Cartons on a robot's fork are held down by a flat metal plate, which needs a gripping face toward the lid. The plate is 120 x 150 mm with 10 mm corners. From its centre, four M5 countersunk screws sit at (±20, ±38) with heads 11.2 mm across, flush with the face, and they must stay reachable. The plate presses with 576 N or more. In a fast slew this face has to hold 240 N sideways by friction, on dusty cardboard and without marking it. One goes on each of 300 grippers a year.

Holding 240 N with 576 N of pressure needs a friction of 0.42. Rubber on cardboard is taken as 0.6, which gives 346 N; dusty lids are to be tested.

The pad covers the whole plate, 120 x 150 mm with the same 10 mm corners. That spreads the force to about 576 / 17,400 = 0.03 MPa, gentle enough for a lid. It is 5 mm thick, but does not follow an uneven lid: at 0.03 MPa, rubber with a modulus of about 3 MPa gives only 0.03 / 3 x 5 = 0.05 mm. There it bears on the high spots and presses them harder, so uneven lids are to be tested for marks too.

Four 13 mm holes clear the screw heads, so the plate can be taken off with the pad still glued to it. A flat shape with four holes needs no mould: it is cut by water jet from grey, non-marking sheet. A laser would leave soot on the edges, and black rubber can rub off on the lid.

CAD program (build123d, mm):

```python
"""Presser pad. The plate's centre is at x = -5, y = 0; z = 0 is the face toward the lid, and the face at z = 5 is glued to the plate."""

from build123d import *

def grid(xs, ys):
    return [(x, y) for x in xs for y in ys]


BRACKET_T = 8
BRACKET_GAP = 68
BRACKET_Y = (BRACKET_GAP + BRACKET_T) / 2
PRESS_PIN = (-5, -212)
PLATE_X = (PRESS_PIN[0] - 60, PRESS_PIN[0] + 60)
PLATE_W = 150
RUBBER_T = 5
PAD_HOLE = 13
PAD_LUG_X = (PRESS_PIN[0] - 20, PRESS_PIN[0] + 20)
PAD_SCREWS = grid(PAD_LUG_X, (-BRACKET_Y, BRACKET_Y))
UP = (Align.CENTER, Align.CENTER, Align.MIN)
ORIGIN = [(0, 0)]


def disc(d, z0, z1, at=ORIGIN, mode=Mode.ADD):
    with Locations(*[(x, y, min(z0, z1)) for x, y in at]):
        Cylinder(d / 2, abs(z1 - z0), align=UP, mode=mode)


def bore(d, z0, z1, at=ORIGIN):
    disc(d, z0, z1, at, Mode.SUBTRACT)


def outline(*corners):
    """A polygon; a corner (x, y, r) is rounded."""
    points = [c[:2] for c in corners]
    area = sum(a[0] * b[1] - a[1] * b[0] for a, b in zip(points, points[1:] + points[:1]))
    with BuildSketch() as shape:
        Polygon(*(points if area > 0 else points[::-1]), align=None)
        for x, y, r in (c for c in corners if len(c) > 2):
            fillet(shape.vertices().sort_by_distance((x, y, 0))[0], r)
    return shape.sketch


def rounded_box(xs, ys, r):
    return outline((xs[0], ys[0], r), (xs[1], ys[0], r), (xs[1], ys[1], r), (xs[0], ys[1], r))


with BuildPart() as pad:
    extrude(rounded_box(PLATE_X, (-PLATE_W / 2, PLATE_W / 2), 10), RUBBER_T)
    bore(PAD_HOLE, 0, RUBBER_T, PAD_SCREWS)

result = pad.part
```
